A training station has a slotted table top on a sheet steel cabinet. This rail edges the top on its two long sides.

- It lies across the ends of planks 30 mm thick, whose open slots it must close so that nuts can't slide out. Its upper face is flush with theirs.
- Top size fixes its length at 770 mm and its width at 35 mm.
- It is held from below by M5 x 10 screws through 2 mm sheet. Their places are 10 mm from the inner edge, at 300 and 365 mm each way from mid-length.
- Modules clamp on it anywhere along its upper face with M6 slot nuts: neck 7.8 wide, body 13.6 wide and 3.9 thick. A post with a chute weighs under 1 kg.
- Dry classroom, handled daily.
- 1,000 a year.

The nuts must fit anywhere along 770 mm, so the slot belongs in the section: an aluminium 6063 extrusion, sawn to length, tapped in a jig and anodised against handling.

The upper slot is 8.2 mm wide at its mouth and 14 mm inside, under lips 2.5 mm thick. It runs down the middle of the 35 mm width. A second slot of the same shape opens in the outer side.

An 18 x 11 mm hollow takes out metal between the slots and the floor, and leaves 4 mm between itself and each slot. The floor below it is 6 mm thick, because the M5 screws hold there: 6 mm is 1.2 diameters of thread. The screws reach 8 mm in, and their ends run free in the hollow. The four threads are therefore plain through holes, with no blind depth to control.

The part in FreeCAD (millimetres):

```python
"""Long rail, drawn on end: z runs along it from mid-length, x outward from its inner edge, and y up from its underside."""

import FreeCAD as App
import Part
from FreeCAD import Vector

NEAR = 0  # the rail's underside


def both(size):
    return -size, size


TOP_D = 770
TOP_T = 30
RAIL_W = 35
T_SLOT = ((4.1, 0), (4.1, 2.5), (7, 2.5), (7, 6.5), (4.5, 9))  # half width and depth of the 8 mm slot
RAIL_BOLT_U = 10
RAIL_BOLTS_X = (*both(300), *both(365))  # places of the screws, from mid-length


def t_slot(x, y, turn=0):
    """Corners of a slot in a face that looks along +y, turned about its mouth."""
    corners = [*T_SLOT, *[(-half, depth) for half, depth in T_SLOT[::-1]]]
    rotation = App.Rotation(Vector(0, 0, 1), turn)
    turned = [rotation.multVec(Vector(half, -depth, 0)) for half, depth in corners]
    return [(x + v.x, y + v.y) for v in turned]


def rail_section():
    outline = [(0, 0), (RAIL_W, 0), *t_slot(RAIL_W, 12, -90), (RAIL_W, TOP_T), *t_slot(RAIL_W / 2, TOP_T), (0, TOP_T)]
    return outline, [[(4, 6), (22, 6), (22, 17), (4, 17)]]


def extrude_polygon(points, length):
    corners = [Vector(x, y, -length / 2) for x, y in points]
    return Part.Face(Part.makePolygon(corners + corners[:1])).extrude(Vector(0, 0, length))


def rail_holes():
    """M5 tapped holes that enter the underside."""
    return [Part.makeCylinder(5 / 2, 6, Vector(RAIL_BOLT_U, NEAR, z), Vector(0, 1, 0)) for z in RAIL_BOLTS_X]


def make_rail(length):
    outline, voids = rail_section()
    rail = extrude_polygon(outline, length)
    for void in voids:
        rail = rail.cut(extrude_polygon(void, length))
    for hole in rail_holes():
        rail = rail.cut(hole)
    return rail


result = make_rail(TOP_D)
Part.show(result)
```
